- The removable cab shell of a toy fire truck, with open windows and an opening roof.
- Datum: floor, midway between axles; y rearward, z up.
- Chassis below: 58 mm wide, top z 54. Its rear socket, 12.6 mm wide, has its floor at (0, −6.7), z 43.7; a toy screw rises through it, flange at z 40.5. Its front boss ends at y −79, z 45.
- Interior: stands on the chassis inside the shell, 70 mm wide at its foot, from y −14 forward, up to z 83.5.
- Bumper: back plane y −83.1, with a 13.2 mm hexagonal opening at z 45 for its screw and 3.75 mm sockets at x ±27.8, z 28.6.
- Roof: hinges on toy screws at y −15.5, z 94.5, flanges at x ±34.6, in a 19.6 mm barrel; opens 90°; rests at z 93.5. Its catch has an eye at y −62.3, z 91 to 93.3.
- Wheels: 51 mm, at y −44, z 25.5, x ±32.5 to 57.5. Deck starts at y −1.5, but behind the cab's rear boss only at y 0.6.
- Toy screws: 8 × 3 mm thread, 14 long, shoulder 9.4 × 3.
- May lift the truck, 4.2 N. 100,000 a year.

Two screws hold the cab, so each end also needs something that locates it. At the rear a round boss drops into the chassis socket and takes the screw from below. At the front a 13 mm hexagonal nose enters the bumper, and two 3.4 mm pins stop the bumper turning. The bumper's screw passes through the nose into the chassis.

The shell is ABS, 1.8 mm thick, with 2° of draft on its sides. Below the windscreen its front is 2.7 mm thick, and 1.7 mm in the recess for the bumper. It is 77 mm wide, with fenders out to 93 mm that reach part way over the tyres. Windows and lamps can't be drawn upward, so one slide forms the front and one each side.

Two 16 mm lugs carry the roof's screws. Only side slides reach their bores, so each thread is two opposed flights of 124°, with blades from above and below. The rear boss can be reached from both ends and has a 340° flight.

A 4 mm wide nib on the windscreen's header catches the roof.

The part in FreeCAD (millimetres):

```python
"""Cab."""

import math

import FreeCAD as App
import Part
from FreeCAD import Vector

DRAFT = 1.0
FINE = 0.6  # draft of ribs, bosses and bores
SHUT = 3.2  # draft of edges along which steel shuts on steel
SIDES = (1, -1)  # left, right
THREAD_D, THREAD_PITCH, THREAD_DEPTH = 8, 3, 1.1
GROOVE_W, FLANK, GROOVE_AT = 1.2, 30, (40, 0.4)  # width at the root, angle; where it starts, by angle and height over the tip
SCREW_L = 14
GRIP = 3.2
CLEAR_D = 9.9  # hole for the shoulder
BOSS_D, NUT_D, NUT_DEPTH = 12, 8.5, 14.6  # boss and bore round the thread
SEATED = 2.6
FLIGHT_TIP, FLIGHT_PLAY, FLIGHT_LEAD, WINDOW_D = 6.2, 0.25, 18, 8.7  # the play lies on the idle flank; each flight runs out over its lead angle
FULL_TURN = (-30, 310)
OPPOSED_ARC = 124
LUG_FLIGHT = 720
DRAG_AT, DRAG_LAND, DRAG_RAMP, DRAG_BITE = 32, 28, 11, 0.01  # angles from the flight's end, of its top and of each ramp; how far it presses in
CLICK_RAMP = 30
CLICK_DEPTH = 0.55
CLICK_PLAY = 0.05
CAB_WELL_Y = -6.7
WELL_Z = 40.5
PLUG_Z = WELL_Z + GRIP  # where the rear boss sits down in its socket
CAB_WALL, CAB_BASE, CAB_Z, CAB_TOP = 1.8, 20, 24, 93.5
CAB_FRONT, CAB_DRAFT = -82.8, 2
CAB_PLAN = [(38.5, CAB_FRONT, 7), (38.5, -5, 4.5)]
SHOULDER_LINE = [(-95, 10), (5, 10), (5, 76.5), (-30, 75, 9), (-45, 62, 12), (-95, 61)]
SHOULDER_R, CABIN_BLEND, FENDER_BLEND = 3.6, 2.5, 2.5
CABIN_Z = 56
CABIN_FOOT = [(0, -81.5, 85), (32.8, -74.5, 6.5), (33.5, -8.3, 3)]
CABIN_HEAD = [(0, -65.5, 85), (29.6, -59.5, 5.5), (31.4, -9.2, 3)]
FENDER_X, FENDER_R = 46.3, 4.6
FENDER_LINE = [(-76, 10), (-7.5, 10), (-8.5, 56, 7), (-33, 60.3, 70), (-57, 57, 30), (-74.8, 40, 26)]
CAB_RIM = [(-110, CAB_Z), (-76.5, CAB_Z), (-75.8, 28), (-71.2, 28), (-69.5, 40.5, 26), (-56, 52, 24), (-36, 54, 40), (-19, 49, 14),
           (-14.5, 42), (30, 42)]
CAB_REAR_Z = 56.5
CAB_GATE = [(30.5, CAB_REAR_Z, 2), (31.4, 41)]
WINDSCREEN = [(0, 69), (4, 69, 5), (10, 65.3, 7), (26.6, 65.5, 5.5), (24.2, 89.3, 4)]
SIDE_FRAME = [(-60.8, 66.3, 1), (-47, 66.3, 2), (-35.5, 73, 2), (-36.5, 89, 2.5), (-54.5, 89, 2.5)]
SIDE_WINDOWS = [[(-59, 73, 0.8), (-52.3, 73, 2), (-45.3, 79.6, 2), (-35.9, 79, 1), (-36.5, 89, 2.5), (-54.5, 89, 2.5)],
                [(-60.8, 66.3, 0.8), (-51.8, 66.3, 0.8), (-52.3, 70.8, 0.8), (-59.6, 70.8, 0.8)],
                [(-49.6, 66.3, 0.8), (-47, 66.3, 2), (-35.5, 73, 2), (-35.7, 76.8, 0.8), (-44.3, 77.3, 2), (-50, 71.8, 2)]]
QUARTER_LIGHT = [(-31.5, 88.5, 1), (-29.5, 77.5, 0.8), (-24.6, 80.5, 1), (-25.2, 88.5, 1)]
VENTS, VENT_W, VENT_Z = [(-30.5, 66.5), (-23.5, 70), (-16.5, 70.5)], 3.4, 60.5
GRILLE_RECESS = [(5.5, 45), (5.5, 55.6, 1), (21.5, 55.6, 1.5), (25.3, 38.8, 2), (42, 38.8), (42, 18)]
LAMPS = [(30.6, 53.6, 9.4), (31.8, 44.3, 7.6)]
NOSE_Z, NOSE_Y, NOSE_AF, NOSE_H = 45, -82, 13, 1.8
CAB_PIN, CAB_PIN_D, CAB_PIN_TIP = (27.8, 28.6), 3.4, -88.3
ROOF_HOLE = [(0, -63.2, 60), (15, -61.5), (15, -58.3), (26.6, -56, 3.5), (27.8, -24.5)]
HINGE, LUG_D, LUG_X = (-15.5, 94.5), 16, (22.7, 32)
NECK_ANGLE = -50
CATCH_Y = -62.3
CATCH_EYE = (91, 93.3)
NIB_W = 4
BARREL_D = 19.6


def mirrored(half):
    """The corners of an outline that is symmetric about u = 0, from those of one half."""
    return [*half, *((-c[0], *c[1:]) for c in reversed(half) if c[0])]


def spot(axis, u, v, level):
    """A point on the plane across an axis at a level ("x": u, v are y, z; "y": x, z; "z": x, y)."""
    return {"x": Vector(level, u, v), "y": Vector(u, level, v), "z": Vector(u, v, level)}[axis]


def outline(corners, inset=0.0, axis="z", level=0.0):
    """A wire through corners (u, v) or (u, v, radius), moved inward by inset."""
    area = sum(a[0] * b[1] - b[0] * a[1] for a, b in zip(corners, [*corners[1:], corners[0]]))
    corners = list(corners if area > 0 else reversed(corners))
    spots, runs = [Vector(c[0], c[1], 0) for c in corners], []
    for k, corner in enumerate(corners):
        come = (spots[k] - spots[k - 1]).normalize()
        go = (spots[(k + 1) % len(spots)] - spots[k]).normalize()
        turn = math.atan2(come.cross(go).z, come.dot(go))
        inward = Vector(-(come + go).y, (come + go).x, 0).normalize()
        at, hand = spots[k] + inward * (inset / math.cos(turn / 2)), math.copysign(1, turn)
        radius = max(corner[2] - hand * inset, 0.5) if len(corner) > 2 and corner[2] else 0
        reach = radius * abs(math.tan(turn / 2))
        run = [at]
        if radius:
            run = [at - come * reach, at + inward * (hand * radius * (1 / math.cos(turn / 2) - 1)), at + go * reach]
        runs.append([spot(axis, p.x, p.y, level) for p in run])
    edges = []
    for run, following in zip(runs, [*runs[1:], runs[0]]):
        if len(run) > 1:
            edges.append(Part.Arc(*run).toShape())
        edges.append(Part.LineSegment(run[-1], following[0]).toShape())
    return Part.Wire(edges)


def rect(u0, u1, v0, v1, r=0):
    return [(u0, v0, r), (u1, v0, r), (u1, v1, r), (u0, v1, r)]


def polar(radius, angle, at=(0, 0)):
    return at[0] + radius * math.cos(math.radians(angle)), at[1] + radius * math.sin(math.radians(angle))


def hexagon(across_flats, at=(0, 0), r=0):
    return [(*polar(across_flats / math.sqrt(3), a, at), r) for a in range(0, 360, 60)]


def fan(start, end, inner, outer, lead=0):
    """A piece of a ring between two angles and two diameters; its inner edge ends sooner by the lead."""
    last = end - lead
    out = [Vector(*polar(outer / 2, a), 0) for a in (start, (start + end) / 2, end)]
    back = [Vector(*polar(inner / 2, a), 0) for a in (last, (start + last) / 2, start)]
    return Part.Face(Part.Wire([Part.Arc(*out).toShape(), Part.LineSegment(out[-1], back[0]).toShape(),
                                Part.Arc(*back).toShape(), Part.LineSegment(back[-1], out[0]).toShape()]))


def slope(length, draft):
    """How far a drafted side moves over a length."""
    return length * math.tan(math.radians(draft))


def prism(axis, start, end, corners, draft=0.0, inset=0.0):
    """An outline drawn along an axis, narrowing by the draft on its way."""
    base = outline(corners, inset, axis, start)
    if draft:
        tip = outline(corners, inset + slope(abs(end - start), draft), axis, end)
        return Part.makeLoft([base, tip], True, True)
    return Part.Face(base).extrude(spot(axis, 0, 0, end - start))


def rod(axis, start, end, d, at=(0, 0), draft=0.0):
    """A disc drawn along an axis, narrowing by the draft on its way."""
    length, base, way = abs(end - start), spot(axis, *at, start), spot(axis, 0, 0, end - start)
    if draft:
        return Part.makeCone(d / 2, d / 2 - slope(length, draft), length, base, way)
    return Part.makeCylinder(d / 2, length, base, way)


def both(*solids):
    """Left-hand features with their mirror images."""
    return [*solids, *(solid.mirror(Vector(0, 0, 0), Vector(1, 0, 0)) for solid in solids)]


def placed(seat, shape):
    return shape.transformed(seat.toMatrix())


def turned(angle, z=0.0):
    """A turn about the z axis, and a lift along it."""
    return App.Placement(Vector(0, 0, z), App.Rotation(Vector(0, 0, 1), angle))


def brow(part, way):
    """The edges round the faces that look along that way, clear of the base."""
    edges = []
    for face in part.Faces:
        u0, u1, v0, v1 = face.ParameterRange
        if abs(face.normalAt((u0 + u1) / 2, (v0 + v1) / 2).dot(way)) > 0.45:
            edges += face.Edges
    return [e for e in edges if e.CenterOfMass.z > CAB_BASE + 1 and sum(e.isSame(other) for other in edges) == 1]


def joints(whole, *parts):
    """The edges along which the parts of a whole meet, clear of the base."""
    old = [e for part in parts for e in part.Edges if not e.Degenerated]
    centres, lines, found = [e.CenterOfMass for e in old], Part.Compound(old), []
    for e in whole.Edges:
        if e.Degenerated:
            continue
        centre = e.CenterOfMass
        if centre.z <= CAB_BASE + 1 or any(centre.distanceToPoint(c) < 0.001 for c in centres):
            continue
        middle = Part.Vertex(e.valueAt((e.FirstParameter + e.LastParameter) / 2))
        if middle.distToShape(lines)[0] > 0.001:
            found.append(e)
    return found


def run_of(depth, ramp=CLICK_RAMP):
    """How far a ramp runs to rise by the depth."""
    return depth / math.tan(math.radians(ramp))


def under(line):
    return [*line, (line[-1][0], -20), (line[0][0], -20)]


def half_groove(r):
    """Half the width of the screw's groove at a radius."""
    return GROOVE_W / 2 + (r - THREAD_D / 2 + THREAD_DEPTH) * math.tan(math.radians(FLANK))


def helical(inner, outer, arc, play=0.0):
    """The section of the screw's groove between two radii, swept along the thread."""
    section = outline([(inner, -half_groove(inner)), (outer, -half_groove(outer)),
                       (outer, half_groove(outer) - play), (inner, half_groove(inner) - play)], axis="y")
    helix = Part.makeHelix(THREAD_PITCH, THREAD_PITCH * arc / 360, THREAD_D / 2)
    return Part.Wire(helix.Edges).makePipeShell([section], True, True)


def groove_z(angle):
    return GROOVE_AT[1] - SCREW_L + THREAD_PITCH * (1 + (angle - GROOVE_AT[0]) / 360)


def flight(start, end):
    """A length of inside thread."""
    run = placed(turned(start - 5, groove_z(start - 5)), helical(FLIGHT_TIP / 2 - 0.1, WINDOW_D / 2 + 0.3, end - start + 10, FLIGHT_PLAY))
    return run.common(fan(start, end, FLIGHT_TIP, WINDOW_D + 0.3, FLIGHT_LEAD).extrude(Vector(0, 0, -SCREW_L)))


def drag(angle):
    """The friction pad on a flight's idle flank, ramped both ways."""
    inner, outer, sunk = FLIGHT_TIP / 2 + 0.08, NUT_D / 2 + 0.15, -FLIGHT_PLAY - 0.05

    def section(a, rise):
        return placed(turned(a, groove_z(a)), outline(
            [(inner, 0), (outer, 0), (outer, half_groove(outer) + rise), (inner, half_groove(inner) + rise)], axis="y"))

    first, last = angle - DRAG_LAND / 2, angle + DRAG_LAND / 2
    land = [section(first + DRAG_LAND * k / 4, DRAG_BITE) for k in range(5)]
    return Part.makeLoft([section(first - DRAG_RAMP, sunk), *land, section(last + DRAG_RAMP, sunk)], True, True)


def nut_bore(mouth, end):
    return rod("z", -mouth, -end, NUT_D, draft=FINE).fuse(rod("z", -mouth, -mouth - 0.4, NUT_D + 0.7, draft=45))


def window(start, end, out):
    """The other half of the mould reaches the back of the flight through this, and meets the first in steps along its crest."""
    count = math.ceil((end - start + 20) / 120)
    steps = [[start - 10 + (k + f) * (end - start + 20) / count for f in (0, 0.5, 1)] for k in range(count)]
    above = [prism("z", groove_z(angles[1]) - FLIGHT_PLAY / 2, 0, [(0, 0), *(polar(BOSS_D, a) for a in angles)]) for angles in steps]
    blade = rod("z", -out, groove_z(end), WINDOW_D + 2 * slope(out + groove_z(end), FINE), draft=FINE)
    return blade.cut(above)


def nut(run, mouth, end, out):
    """The hollows and the thread of a nut, by its flight and the depths of mouth, bottom and far side"""
    return [nut_bore(mouth, end), window(*run, out)], [flight(*run), drag(run[0] + DRAG_AT)]


def side_blades(first, end, out):
    """Across the bore, a blade reaches each of two opposed flights from the far side. They meet on a leaning plane."""
    grow, top, step = slope(out, FINE), groove_z(first) - 0.17, groove_z(first - 270) - 0.25
    half = WINDOW_D / 2 + grow

    def blade(high, low):
        return prism("x", out, 0, rect(-half, half, low - grow, high + grow), FINE).fuse(rod("z", high, low, NUT_D))

    nearer = placed(App.Placement(Vector(0, 0, step), App.Rotation(Vector(0, 1, 0), SHUT)), rod("z", 0, 20, 4 * out))
    turn = turned(first - 180)
    return [placed(turn, blade(top, step - 1).common(nearer)),
            placed(turn, placed(turned(180), blade(step + 1, -end)).cut(nearer))]


def side_nut(first, mouth, end, out):
    """The hollows and the thread of a nut with two opposed flights, each with a window across from it"""
    blades = side_blades(first, end, out)
    flights = [flight(angle - OPPOSED_ARC / 2, angle + OPPOSED_ARC / 2).cut(other)
               for angle, other in zip((first, first - 540), reversed(blades))]
    return [nut_bore(mouth, end), *blades], [*flights, drag(first - 540)]


UPWARD = App.Rotation(Vector(1, 0, 0), 180)  # a screw that is driven from below
CAB_SEAT = App.Placement(Vector(0, CAB_WELL_Y, WELL_Z), UPWARD)
ROOF_SEATS = [App.Placement(Vector(s * (LUG_X[1] + SEATED), *HINGE),
                            App.Rotation(Vector(0, 0, -1), Vector(0, s, 0), Vector(s, 0, 0), "ZXY")) for s in SIDES]


def hood_form(inset):
    plan = [(x, y + inset / 2 * (y == CAB_FRONT), r) for x, y, r in CAB_PLAN]
    hood = prism("z", CAB_BASE, 80, mirrored(plan), CAB_DRAFT, inset)
    hood = hood.common(prism("x", -200, 200, SHOULDER_LINE, inset=inset))
    return hood.makeFillet(SHOULDER_R - inset, brow(hood, Vector(0, 0, 1)))


def cabin_form(inset):
    return Part.makeLoft([outline(mirrored(CABIN_FOOT), inset, "z", CABIN_Z - 1.05 * inset),
                          outline(mirrored(CABIN_HEAD), inset, "z", CAB_TOP - max(inset, 0))], True, True)


def fender_form(inset):
    fender = prism("z", CAB_BASE, 70, rect(inset - FENDER_X, FENDER_X - inset, -100, 20), DRAFT)
    fender = fender.common(prism("x", -200, 200, FENDER_LINE, inset=inset))
    return fender.makeFillet(FENDER_R - inset, brow(fender, Vector(1, 0, 0)))


def flute(inset):
    """The hollow in the cab's back above its rear boss."""
    return rod("z", 100, CAB_REAR_Z + 2 - inset, 10.2 + 2 * inset, (0, CAB_WELL_Y), FINE)


def cab_form(inset):
    form = hood_form(inset)
    for piece, blend in ((cabin_form(inset), CABIN_BLEND), (fender_form(inset), FENDER_BLEND)):
        whole = form.fuse(piece).removeSplitter()
        if not inset:
            whole = whole.makeFillet(blend, joints(whole, form, piece))
        form = whole
    return form


def lean(z):
    """Where the cab's front lies at a height."""
    return CAB_FRONT + (z - CAB_BASE) * math.tan(math.radians(CAB_DRAFT))


def cab_skin():
    """The cab as one solid with its relief, before it is hollowed."""
    cab = cab_form(0)
    cab = cab.makeFillet(1.2, max(cab.Faces, key=lambda f: f.CenterOfMass.z).Edges)
    # Beads round the windows
    frames = both(prism("x", 26, 40, SIDE_FRAME, inset=-1.5), prism("x", 26, 40, QUARTER_LIGHT, inset=-1.2))
    frames = prism("y", -90, -60.5, mirrored(WINDSCREEN), inset=-1.7).multiFuse(frames)
    beads = cabin_form(-0.6).common(frames)
    pillar = prism("z", 72, HINGE[1], rect(LUG_X[0] - 0.5, LUG_X[1] + 0.15, -12, HINGE[0] + LUG_D / 2 + 0.25), FINE)
    cab = cab.multiFuse([beads, *both(pillar)])  # pillars under the lugs
    # Recess for the bumper, and vents
    skin = prism("x", -50, 50, [(-90, 10), (lean(10) + 1, 10), (lean(70) + 1, 70), (-90, 70)])
    hood = hood_form(0.7)
    vents = both(*(prism("x", 30, 42, rect(y - VENT_W / 2, y + VENT_W / 2, VENT_Z, top, 1.6)).cut(hood) for y, top in VENTS))
    cab = cab.cut([prism("y", -90, -70, mirrored(GRILLE_RECESS)).common(skin), *vents])
    # Lamps, locating pins and the nose boss
    lamps = [rod("y", lean(z) + 4, lean(z) - 1, d + 0.3, (x, z), 2)
             .cut(rod("y", lean(z) - 1, lean(z) - 0.1, d - 2.2, (x, z), 15))
             .fuse(rod("y", lean(z), lean(z) - 1.1, d - 4.2, (x, z), 35)) for x, z, d in LAMPS]
    pin = rod("y", lean(CAB_PIN[1]) + 1.5, CAB_PIN_TIP, CAB_PIN_D + 0.15, CAB_PIN, FINE)
    pin = pin.cut(rod("y", CAB_PIN_TIP, CAB_PIN_TIP + 2.5, 1.4, CAB_PIN))
    nose = prism("y", NOSE_Y + 2, NOSE_Y, hexagon(NOSE_AF + 3, (0, NOSE_Z), 3), DRAFT)
    nose = nose.fuse(prism("y", NOSE_Y, NOSE_Y - NOSE_H, hexagon(NOSE_AF, (0, NOSE_Z), 1.5), 2))
    return cab.multiFuse([*both(*lamps, pin), nose])


def cab_arches():
    """What is open underneath: the wheel arches, and the gate for the chassis."""
    return [prism("x", -70, 70, under(CAB_RIM)), prism("y", -16, 30, mirrored(CAB_GATE))]


def front_windows():
    return [prism("y", -90, -59.8, mirrored(WINDSCREEN)), rod("y", -90, -75, CLEAR_D, (0, NOSE_Z))]


def side_windows():
    return [prism("x", 26.8, 40, corners) for corners in (*SIDE_WINDOWS, QUARTER_LIGHT)]


def lug_neck():
    """Room for the roof's barrel behind a lug; its floor stops the open roof."""
    return prism("x", 20, 40, [HINGE, polar(14, NECK_ANGLE, HINGE), polar(18, 0, HINGE), polar(14, 50, HINGE)])


def roof_opening():
    low = HINGE[1] - BARREL_D / 2 - 0.4
    between_lugs = prism("z", low, 110, rect(0.25 - LUG_X[0], LUG_X[0] - 0.25, HINGE[0] - 9.3, 0), -SHUT)
    return [prism("z", CAB_TOP - 2.4, 110, mirrored(ROOF_HOLE)), between_lugs]


def nib():
    reach = CLICK_DEPTH + 0.9
    y, z = CATCH_Y + CLICK_DEPTH, CATCH_EYE[0] + CLICK_PLAY + run_of(CLICK_DEPTH)
    ramps = [(y, z), (y, z + 0.16), (y - reach, z + 0.16 + run_of(reach)), (y - 2.8, CAB_TOP), (y - 2.8, z - run_of(reach)), (y - reach, z - run_of(reach))]
    return prism("x", -NIB_W / 2, NIB_W / 2, ramps).common(
        prism("x", -NIB_W / 2, NIB_W / 2, rect(-70, -60, CATCH_EYE[0] - 0.3, CAB_TOP - 0.05)))


def make_cab():
    rear = (0, CAB_WELL_Y)
    cab = cab_skin().cut(cab_form(CAB_WALL).cut(flute(CAB_WALL)))
    cab = cab.cut([*cab_arches(), *front_windows(), *both(*side_windows(), lug_neck())])
    # Hinge lugs; and the rear boss for the screw from below
    cab = cab.multiFuse([*both(rod("x", LUG_X[0] - 0.5, LUG_X[1], LUG_D, HINGE, FINE)),
                         rod("z", CAB_REAR_Z + 1.9, PLUG_Z, BOSS_D + 0.2, rear, FINE)])
    lug_nut = side_nut(LUG_FLIGHT, SEATED, SCREW_L - 1.4, BOSS_D)
    nuts = [*((seat, *lug_nut) for seat in ROOF_SEATS), (CAB_SEAT, *nut(FULL_TURN, GRIP, NUT_DEPTH, NUT_DEPTH + 4))]
    hollows = [placed(seat, hollow) for seat, inside, _ in nuts for hollow in inside]
    threads = [placed(seat, piece) for seat, _, thread in nuts for piece in thread]
    cab = cab.cut([*roof_opening(), flute(0), *hollows])
    # Ribs behind the vents, and the nib for the roof's catch
    hood = hood_form(CAB_WALL / 2)
    ribs = both(*(prism("z", 76, VENT_Z, rect(33.9, 38, y - 1.2, y + 1.2), FINE).common(hood) for y, _ in VENTS))
    return cab.multiFuse([*ribs, nib(), *threads]).removeSplitter()


result = make_cab()
Part.show(result)
```
